While one hand works the lever of a grease pump, the other steadies the pump by a steel bar at its side. This part gives that hand its hold.

- Bar: 15 mm diameter, plain for 115.5 mm between its inner shoulder and an 18 mm head at the outer end.
- Fitting: from the inner end, where the bar steps down to a thinner pin, before the bar is mounted on the pump.
- Load: 250 N across the bar, centred 80 mm from the inner shoulder. The part must neither creep along the bar nor turn on it.
- Hands and gloves are often greasy; the pump is used in rain, from -10 to 40 °C.
- We need 2,000 a year.

Grease on the hands decides the material: nitrile rubber resists it and stays soft to hold. The sleeve is moulded with a 14.2 mm bore. On the 15 mm bar it stretches by 0.8 mm, and so holds without glue. Its outer end rests against the bar's head, which keeps a pulling hand from drawing it off.

It is 71 mm long, which centres it under the load when it touches the head. The outside swells from 19 mm at the ends to 22 mm in the middle, so the hand tends to stay there.

Twenty flutes, 1.2 mm wide and 0.5 mm deep at the middle, give greasy fingers an edge to hold against turning. They run lengthwise. The mould parts at the widest point, and both halves draw off along the flutes without undercuts.

Between the flutes, the wall is 2.4 mm at the ends and 3.9 mm in the middle.

The part in CadQuery (millimetres):

```python
"""Handle sleeve, along the bar's axis z; z = 0 is its middle, 80 mm from the bar's inner shoulder."""

import cadquery as cq

GRID_DEPTH = 0.5
STRETCH = 0.8
BAR_D = 15
SLEEVE_L, SLEEVE_D, SLEEVE_END, FLUTES, FLUTE_W = 71, 22, 19, 20, 1.2

bore = (BAR_D - STRETCH) / 2
belly = [(SLEEVE_END / 2, -SLEEVE_L / 2), (SLEEVE_D / 2, 0), (SLEEVE_END / 2, SLEEVE_L / 2)]
sleeve = (
    cq.Workplane("XZ")
    .moveTo(*belly[0])
    .threePointArc(belly[1], belly[2])
    .lineTo(bore, SLEEVE_L / 2)
    .lineTo(bore, -SLEEVE_L / 2)
    .close()
    .revolve(360, (0, 0), (0, 1))
)

floor = [(r - GRID_DEPTH, z * 1.05) for r, z in belly]
flute = (
    cq.Workplane("XZ")
    .moveTo(*floor[0])
    .threePointArc(floor[1], floor[2])
    .lineTo(SLEEVE_D, 0)
    .close()
    .extrude(FLUTE_W / 2, both=True)
)
for n in range(FLUTES):
    sleeve = sleeve.cut(flute.rotate((0, 0, 0), (0, 0, 1), (n + 0.5) * 360 / FLUTES))

result = sleeve
```
